- Front half of a sleeve that covers and carries the joint between two busbar casings. Indoors, IP55.
- Datum: joint centre; from the front, x left, y up, z forward (mm).
- Casings: 146 x 113 over their edge lips, side faces at z = 51.5, M6 threads at x = ±80, y = ±25. The +x casing is screwed up first; the other slides in later. Its captive screws sit in 8.7 holes and stand 18.3 off the sheet when drawn back.
- Ends: x = ±126, pressed into foam round a spigot 116.2 x 147.2.
- Rear half: from the same tool, turned over about x.
- Hatch: 50 x 112 x 4.7, centred at y = 3, screwed at y = 51, over four screwdriver slots, 12 long, at y = ±12.5 and ±37.5.
- Sight slots: four, 9 x 5, at x = ±102, y = ±45, closed by rubber plugs whose inner lips stand 0.8 behind the sheet.
- Nothing beyond z = 77.5, screws included.
- Bending at the joint: 85 Nm on this half.
- 20,000 a year.

One press tool has to serve both halves, so the cover is a pressing in 1.2 mm galvanised steel that mates with itself turned over. Its upper wall runs 26 mm past the middle and steps out by one sheet thickness. Its lower wall stops 5 mm short. Each short wall therefore tucks 21 mm under the other half's lap, flat for spot welding.

The face lies at z = 59.7 to clear the spigot. Captive screws on it would reach 59.7 + 18.3 = 78 mm, over the limit, so both screw panels are sunk about 7 mm. The +x panel then bears on its casing, and the other keeps 0.2 mm of play for entry. The corners are set in to centre the sleeve on the lips.

A third panel, 5 mm deep, takes the hatch. Its 26 x 90 mm opening frees the outermost slots, which end 43.5 mm from the centre.

Bending puts 85 / 0.05 = 1.7 kN on each screw, or 1,700 / (6 x 1.2) = 240 MPa of bearing. That needs a load test.

The model, in FreeCAD:

```python
"""Front cover. x and y are the brief's; z = 0 is the outer face, 59.7 in front of the joint centre, and z runs inward."""

import FreeCAD as App
import Part
from FreeCAD import Vector
from math import radians, sqrt, tan

HEIGHT = 146
DEPTH = 113
LIP_OUT = 5
SIDE_Y = DEPTH / 2 - LIP_OUT
BOLT_X, BOLT_PITCH, BOLT_HOLE, NUT_HOLE = 80, 50, 6.6, 8.7  # M6, ISO 261
PLAY = 0.2
BLOCK_L, COVER_T, COVER_R = 252, 1.2, 4.8
BLOCK_Y, BLOCK_Z = DEPTH / 2 + 2 + COVER_T, HEIGHT / 2 + 1 + COVER_T
LAP_FROM, LAP_TO, LAP_UNDER = 0, 26, 5  # from the middle: the upper wall's lap begins and ends, the lower wall stops short
STIFFENER, STIFFENER_H = (42, 62), 1.2
SEAT_X, SEAT_L, SEAT_RAMP, SEAT_FROM, SEAT_IN, SEAT_DOWN = 86, 48, 3, 67, 1.7, 0.7  # corners set in to centre on the lips
PANEL_X, PANEL, SLOPE = 92, (51, 118), 35  # sunk panels have sloping walls
SIGHT_X = 102
SIGHT_PITCH = 90
SIGHT_R = 3
SIGHT_STRIP = (18, 104)
SIGHT_HOLE = (9, 5)
SIGHT_HOLE_R = 2
SIGHT_RISE = 1.4
MID_PANEL, MID_DEPTH, MID_UP = (64, 122), 5, 3
HATCH_SCREW_UP = 51
HATCHWAY = (26, 90)
HATCH_NUT_HOLE = 5.4
BOLT_Y = SIDE_Y + COVER_T


def mirrored(points):
    return [(-u, v) for u, v in reversed(points)] + points


def outline(size, r, z):
    """A rectangle centred on the z axis, with corners of radius r."""
    x, y = size[0] / 2 - r, size[1] / 2 - r
    corners = [Vector(x, y, z), Vector(-x, y, z), Vector(-x, -y, z), Vector(x, -y, z)]
    if not r:
        return Part.makePolygon(corners + corners[:1])
    arcs = [Part.makeCircle(r, c, Vector(0, 0, 1), 90 * i, 90 * i + 90) for i, c in enumerate(corners)]
    edges = []
    for arc, following in zip(arcs, arcs[1:] + arcs[:1]):
        edges += [arc, Part.makeLine(arc.Vertexes[-1].Point, following.Vertexes[0].Point)]
    return Part.Wire(edges)


def boss(places, size, z0, z1, r=0, taper=0):
    """A block at each place, of that size at z0 and narrowing toward z1."""
    inward = abs(z1 - z0) * tan(radians(taper))
    end = outline([s - 2 * inward for s in size], r - inward if r else 0, z1)
    block = Part.makeLoft([outline(size, r, z0), end], True, True)
    return [block.translated(Vector(x, y, 0)) for x, y in places]


def pair(x, y=0):
    return [(-x, y), (x, y)]


def four(x, pitch):
    return pair(x, -pitch / 2) + pair(x, pitch / 2)


def cover_form(inset):
    """All that lies behind the cover's outer face (inset 0) or inner face (inset COVER_T); z runs inward."""
    top, back, shift = BLOCK_Z - inset, BLOCK_Y + LAP_TO, inset * tan(radians(22.5))

    def section(x, seated):
        y, z = top - seated * SEAT_DOWN, inset + seated * SEAT_IN
        r = COVER_R - inset
        m = r * (1 - sqrt(0.5))
        a, b = Vector(x, r - y, z), Vector(x, y - r, z)
        c, d = Vector(x, y, z + r), Vector(x, y, back)
        e, f = Vector(x, -y, back), Vector(x, -y, z + r)
        return Part.Wire([
            Part.makeLine(a, b),
            Part.Arc(b, Vector(x, y - m, z + m), c).toShape(),
            Part.makeLine(c, d),
            Part.makeLine(d, e),
            Part.makeLine(e, f),
            Part.Arc(f, Vector(x, m - y, z + m), a).toShape(),
        ])

    def panel(form, at, size, r, start, floor, round_by):
        way = 1 if floor > start else -1
        grow = way * inset * tan(radians(45 - SLOPE / 2))
        block = boss([at], [s + 2 * grow for s in size], start + inset, floor + inset, r + grow, SLOPE)
        form = form.cut(block) if way > 0 else form.fuse(block)
        for level, more in ((min(start, floor), COVER_T - inset), (max(start, floor), inset)):
            rims = [e for e in form.Edges
                    if all(abs(v.Z - level - inset) < 0.001
                           and abs(v.X - at[0]) < size[0] / 2 + 0.7
                           and abs(v.Y - at[1]) < size[1] / 2 + 0.7 for v in e.Vertexes)]
            form = form.makeFillet(round_by + more, rims)
        return form

    near, far = SEAT_X - SEAT_L / 2, SEAT_X + SEAT_L / 2
    stations = mirrored([(near - SEAT_RAMP, 0), (near, 1), (far, 1), (far + SEAT_RAMP, 0), (BLOCK_L / 2, 0)])
    form = Part.makeLoft([section(*station) for station in stations], True, True)
    form = form.fuse(boss(pair(SEAT_X), (SEAT_L + 20, 2 * (SEAT_FROM + SEAT_IN - shift)),
                          inset + SEAT_IN, inset, taper=45)).removeSplitter()
    low, rise = top - SEAT_DOWN, SEAT_DOWN + COVER_T

    # joggled over the other cover, with two stiffening pads
    lap = boss([(0, -LAP_TO)], (BLOCK_L + 10, 2 * (LAP_TO - LAP_FROM - shift)), 0, rise, taper=45)[0]
    lap = lap.fuse(boss(pair(SEAT_X), [s - 2 * shift for s in STIFFENER], 0, STIFFENER_H, 5 - shift, 45))
    lap = lap.common(Part.makeBox(BLOCK_L, LAP_TO + STIFFENER[1], 2 * rise,
                                  Vector(-BLOCK_L / 2, -LAP_TO, -rise / 2))).removeSplitter()
    place = App.Placement(Vector(0, low, BLOCK_Y), App.Rotation(Vector(1, 0, 0), -90))
    form = form.fuse(lap.transformed(place.toMatrix())).removeSplitter()

    # level through the seats, for the other cover's lap
    land = boss([(0, 0)], (BLOCK_L - 10, 2 * (LAP_TO - shift)), 0, SEAT_DOWN, taper=45)[0]
    place = App.Placement(Vector(0, -low, BLOCK_Y), App.Rotation(Vector(1, 0, 0), 90))
    form = form.fuse(land.transformed(place.toMatrix())).removeSplitter()

    for s, level in ((1, BLOCK_Y - BOLT_Y), (-1, BLOCK_Y - BOLT_Y - PLAY)):  # the next length enters with play
        form = panel(form, (s * PANEL_X, 0), PANEL, 8, 0, level, 1.2)
        form = panel(form, (s * SIGHT_X, 0), SIGHT_STRIP, 2.5, level, level - SIGHT_RISE, 0.2)
    return panel(form, (0, MID_UP), MID_PANEL, 8, 0, MID_DEPTH, 1.2)


def pressing():
    cover = cover_form(0).cut(cover_form(COVER_T))
    cover = cover.cut(boss([(0, -BLOCK_Z)], (BLOCK_L, 10), BLOCK_Y - LAP_UNDER, BLOCK_Y + LAP_TO))
    cover = cover.cut(boss(four(SIGHT_X, SIGHT_PITCH), SIGHT_HOLE, 0, BLOCK_Y, SIGHT_HOLE_R))
    return cover.cut([Part.makeCylinder((BOLT_HOLE if x > 0 else NUT_HOLE) / 2, BLOCK_Y, Vector(x, y, 0))
                      for x, y in four(BOLT_X, BOLT_PITCH)])


cover = pressing()
cover = cover.cut(boss([(0, 0)], HATCHWAY, 0, BLOCK_Y, SIGHT_R))
cover = cover.cut(Part.makeCylinder(HATCH_NUT_HOLE / 2, BLOCK_Y, Vector(0, HATCH_SCREW_UP, 0)))

result = cover
Part.show(result)
```
